A switch lever of 4 mm steel has an 11 mm square hole that fits over its pivot. An 8 mm round tail comes up through the hole and will be riveted over, but a rivet head of 12.5 mm can't bridge the square's corners. This part lies on the lever and gives the head a full seat. It also steadies an M8 stop screw, tapped into the lever 24 mm from the pivot and 20° off the lever's centre line, which takes 1.9 kN sideways when the lever is forced against its stop. The lever is 34 mm wide there, and nothing stands above it. The tail reaches 7 mm above the lever's underside before its head begins. One is needed per switch, 3,000 a year.

The tail leaves 7 − 4 = 3 mm for this part, so it is 3 mm plate. A round hole of 8.2 mm closes round the tail, and the rivet head bears on solid metal all the way round.

The stop screw passes through an 8.4 mm hole, a close clearance, so that when its tip is pushed the plate supports the shank above the lever's thread. For that the plate mustn't turn on the tail. A 4 mm rivet, 30 mm along the lever and 3 mm to the other side of its centre line, pins it down.

The outline encloses these three holes: rounded round the pivot, wider beside the stop screw and tapering along the lever past the rivet. It is flat, and at 3,000 a year I cut it by laser rather than pay for a die. S355 stands the riveting pressure and the screw's side load. Zinc finishes it.

The model, in CadQuery:

```python
"""Handle plate."""

from math import cos, radians, sin
import cadquery as cq

STEEL_T = 3
PLAY = 0.2
RIVET_HOLE = 4.2
STOP_R = 24
STOP_ANGLE = 20
STOP_HOLE = 8.4
TAIL_D = 8
HANDLE_EYE = 24
HANDLE_W = 34
PLATE_POINT = 58
HANDLE_RIVET = (30, -3)


def polar(r, angle):
    return (r * cos(radians(angle)), r * sin(radians(angle)))


def handle_part(corners, radii, thickness, seat_d, stop_hole):
    """A plate that sits on the spindle and takes the rivet and the stop screw."""
    plate = cq.Workplane("XY").polyline(corners).close().extrude(thickness)
    for (x, y), r in zip(corners, radii):
        corner = cq.selectors.NearestToPointSelector((x, y, thickness / 2))
        plate = plate.edges(corner).fillet(r)
    for at, d in (
        ((0, 0), seat_d),
        (HANDLE_RIVET, RIVET_HOLE),
        (polar(STOP_R, STOP_ANGLE), stop_hole),
    ):
        plate = plate.faces(">Z").workplane(origin=(0, 0, 0)).pushPoints([at]).hole(d)
    return plate


e = HANDLE_EYE / 2
corners = [(-e, -e), (PLATE_POINT, -e), (STOP_R, HANDLE_W / 2 + 3), (-e, e - 2)]

result = handle_part(corners, (e - 1, 4, 8, e - 1), STEEL_T, TAIL_D + PLAY, STOP_HOLE)
```
